Where the end turns of neighbouring coils cross behind a servo motor's stator, two phases touch. A barrier is needed at each of nine crossings, 27,000 a year.

Angles run from coil A's first side; heights are above the stack.

- A's inner turns lie inside 29.75 mm radius, from 31.5° to 66.7° and 10.5 to 15.5 mm high, then drop into the slot at 60°.
- Coil B's outer turns lie outside 30 mm radius, from 40° on, 2.5 to 15.5 mm high.
- B's own side rises across both layers between 33.3° and 46.7°, up to 8.5 mm.
- A passes from the outer to the inner layer between 31.5° and 35.2°, B between 71.5° and 75.2°.
- Slot liners stand 2 mm out of the stack.
- Resin covers everything to 18 mm; the copper may reach 155 °C.

The two layers leave a gap from 29.75 to 30 mm radius, so the barrier is a curved sheet that fills it. I make it of 0.25 mm polyester film faced with aramid paper for the heat, cut on a steel-rule die and bent hot over a form.

The crossing runs from 40° to 66.7°. The sheet runs from 36.2° to 70.5°, which laps it by 3.8° at each end and stays 1° clear of the places where the coils change layers.

Coil B's side stands in the way of a plain rectangle. The lower edge therefore steps: it is 8.7 mm above the stack over that side, and from 47.7° on it drops to 2.2 mm, just above the liners, so that it also parts A's second side from B's turns. The top stands at 16.5 mm, 1 mm above the copper and still under the resin.

The part in CadQuery (millimetres):

```python
"""Rear phase paper. It lies where one coil's end turns cross the next one's, and steps over that coil's side; z = 0 is the stack's face."""

import math
import cadquery as cq

BREAK = 0.2  # clearance under the lower edge, over the liners and over the next coil's side
SLOTS = 18
SLOT_PITCH = 360 / SLOTS
FILM_T = 0.25
CUFF = 2
COILS = 9
COIL_SPAN = 3
COIL_END = 15.5
COIL_KNEE = 8.5
COIL_MID = 30
COIL_GAP, PAPER_ROOM = 4.8, 1  # in degrees: 2 of resin between phases where no paper lies, and from a paper's edge to the coil that it passes


def polar(r, degrees):
    return r * math.cos(math.radians(degrees)), r * math.sin(math.radians(degrees))


def arc_strip(inside, outside, half_angle):
    """A sector of a ring about +X."""
    return (
        cq.Workplane("XY")
        .moveTo(*polar(inside, -half_angle))
        .lineTo(*polar(outside, -half_angle))
        .threePointArc((outside, 0), polar(outside, half_angle))
        .lineTo(*polar(inside, half_angle))
        .threePointArc((inside, 0), polar(inside, -half_angle))
        .close()
    )


COIL_PITCH, COIL_ARC, COIL_HALF = 360 / COILS, COIL_SPAN * SLOT_PITCH, SLOT_PITCH / 3  # in degrees; COIL_HALF is half a coil side's width
CROSS_START, CROSS_END = COIL_ARC + COIL_HALF + COIL_GAP - COIL_PITCH, COIL_PITCH - COIL_GAP  # where the end turns come back in
PAPER_START, PAPER_STEP, PAPER_END = CROSS_END + PAPER_ROOM, COIL_PITCH + COIL_HALF + PAPER_ROOM, COIL_PITCH + CROSS_START - PAPER_ROOM
PAPER_R, PAPER_FOOT, PAPER_KNEE, PAPER_TOP = COIL_MID - FILM_T, CUFF + BREAK, COIL_KNEE + BREAK, COIL_END + 1

paper = cq.Workplane("XY")
for start, low in ((PAPER_START, PAPER_KNEE), (PAPER_STEP, PAPER_FOOT)):
    paper = paper.union(
        arc_strip(PAPER_R, COIL_MID, (PAPER_END - start) / 2)
        .extrude(PAPER_TOP - low)
        .rotate((0, 0, 0), (0, 0, 1), (start + PAPER_END) / 2)
        .translate((0, 0, low))
    )

result = paper
```
